The operating panel of a wrapping robot is also the access door in its mast. Design the bare door; 150 a year.

Datum: y rearward, z up from the floor. The mast's wall is flat, with an opening from y 640 to 850 and z 675 to 1,470. Two hinges sit at the front, pins at y 605, z 700 and 1,479. Each leaf lies on a forward-facing surface at y 610 and takes two M4 screws, 30 mm apart and 11 mm out from the wall.

It carries:
- 22 mm devices at y 748, z 1,094 (start), 1,013 (emergency stop) and 815 (main switch); two knobs at y 705, z 1,384 and 1,327; a lock at y 832, z 697
- display, gauge and mains inlet at y 748, z 1,266, 927 and 749, with bodies of 86 x 20, 78 x 56 and 40 x 38 mm; each has two M3 screws level with its middle, 98, 90 and 52 mm apart
- a circuit board, 90 wide and 130 high, behind y 774, z 1,356, with six M3 screws about its middle: two columns 80 mm apart, three screws in each at 60 mm pitch

Bodies reach up to 32 mm inward. Someone may lean on the open door's edge with 100 N. It needs an earth point.

The door is a shallow tray, laser cut from 2 mm DC01 and folded on all four sides. The rims stiffen the sheet against a hand on the stop button, and the front rim is the surface that the hinges need.

It measures 275 x 851 mm and is 21.5 mm deep, and it overlaps the opening by 20 to 36 mm all round. The rims end 0.5 mm from the wall. Deeper bodies pass into the opening. The long rims run on past the short ones and cover the corners, but for a 3 mm gap at each end of the short rims and a 5 mm notch in each corner of the face.

A 100 N lean at 280 mm from the pins loads hinges 779 mm apart with 36 N sideways and 50 N downward each, so M4 screws are ample. The sheet is too thin to tap, so hinges and modules get clinched nuts. The board stands on six clinched M3 posts.

The six round holes are 22.5 mm, the standard for these devices. Each module's cutout has 1 mm to spare. The earth stud has its own 5 mm hole. Edges are brushed before painting, since hands meet them.

CAD program (CadQuery, mm):

```python
"""Door, in the brief's y and z. x runs to the robot's left from the mast's middle: the wall is at x -105, and outward is -x."""

import cadquery as cq

CLINCH = {3: 4.2, 4: 5.4, 5: 6.4, 6: 8.7}  # holes for self-clinching nuts, which give thin sheet its threads
EDGE_BREAK = 0.3  # sheet and plate that a hand meets have their cut edges brushed; small holes are filled by a screw or grommet
MAST_W = 210
MAST_X = MAST_W / 2
DOOR_Y, DOOR_Z, DOOR_X, DOOR_T = (610, 885), (655, 1506), -127, 2
DOOR_AXIS, DOOR_HINGE_Z, DOOR_HINGE_HOLES = (-104, 605), (700, 1479), (12, 15)
PANEL_Y, PANEL_HOLE = 748, 22.5  # 22.5 holes for 22 mm devices to IEC 60947-5-1
KNOBS = [(705, 1384), (705, 1327)]
START_Z, STOP_Z, MAIN_Z, LOCK_AT = 1094, 1013, 815, (832, 697)
DOOR_EARTH_AT = (805, 765)
DISPLAY, GAUGE, INLET = (1266, 108, 26), (927, 100, 62), (749, 62, 44)  # z, width, height
BOARD_AT = (774, 1356)
BOARD_HOLES = [(x, y) for x in (-40, 40) for y in (-60, 0, 60)]
SIDES = (1, -1)


def block(x, y, z):
    """A box between two values on each axis."""
    return cq.Workplane("XY", origin=(x[0], y[0], z[0])).box(x[1] - x[0], y[1] - y[0], z[1] - z[0], centered=False)


def inset(span, d):
    return span[0] + d, span[1] - d


def on_door():
    """The door's face, drawn in y and z; its normal runs into the sheet."""
    return cq.Workplane("YZ", origin=(DOOR_X, 0, 0))


def holes(d, places):
    return on_door().pushPoints(places).circle(d / 2).extrude(DOOR_T)


def module_cutout(module):
    z, width, height = module
    return on_door().center(PANEL_Y, z).rect(width - 21, height - 5).extrude(DOOR_T)


def module_screws(module):
    return [(PANEL_Y + s * (module[1] / 2 - 5), module[0]) for s in SIDES]


rim, bend = -MAST_X - 0.5, 2 * DOOR_T + 1
outside, inside = (DOOR_X, rim), (DOOR_X + DOOR_T, rim)


def is_cut_edge(edge):
    """True for all but the edges through the sheet's thickness and the lines where a bend begins or ends."""
    through = abs(edge.Length() - DOOR_T) < 1e-3
    bend_line = edge.Length() > 200 and edge.Center().x < rim - 1
    return not through and not bend_line


# the face with its long flanges, then with its short ones
z = inset(DOOR_Z, bend)
door = (
    block(outside, DOOR_Y, z).edges("<X and |Z").fillet(2 * DOOR_T)
    .cut(block(inside, inset(DOOR_Y, DOOR_T), z).edges("<X and |Z").fillet(DOOR_T))
)
y = inset(DOOR_Y, bend)
door = door.union(
    block(outside, y, DOOR_Z).edges("<X and |Y").fillet(2 * DOOR_T)
    .cut(block(inside, y, inset(DOOR_Z, DOOR_T)).edges("<X and |Y").fillet(DOOR_T))
)
for y in ((DOOR_Y[0], DOOR_Y[0] + DOOR_T), (DOOR_Y[1] - DOOR_T, DOOR_Y[1])):  # the long flanges run on past the short ones, to cover the corners
    door = door.union(block((DOOR_X + bend + DOOR_T, rim), y, DOOR_Z))

# openings with brushed edges
door = door.cut(holes(PANEL_HOLE, KNOBS + [LOCK_AT] + [(PANEL_Y, z) for z in (START_Z, STOP_Z, MAIN_Z)]))
for module in (DISPLAY, GAUGE, INLET):
    door = door.cut(module_cutout(module))
door = door.edges().filter(is_cut_edge).chamfer(EDGE_BREAK)

# small holes
for module in (DISPLAY, GAUGE, INLET):
    door = door.cut(holes(CLINCH[3], module_screws(module)))
door = door.cut(holes(CLINCH[3], [(BOARD_AT[0] + x, BOARD_AT[1] + y) for x, y in BOARD_HOLES]))
door = door.cut(holes(5, [DOOR_EARTH_AT]))
door = door.cut(
    cq.Workplane("XZ", origin=(0, DOOR_Y[0], 0))
    .pushPoints([(DOOR_AXIS[0] - DOOR_HINGE_HOLES[0], z + s * DOOR_HINGE_HOLES[1]) for z in DOOR_HINGE_Z for s in SIDES])
    .circle(CLINCH[4] / 2)
    .extrude(-DOOR_T)
)

result = door
```
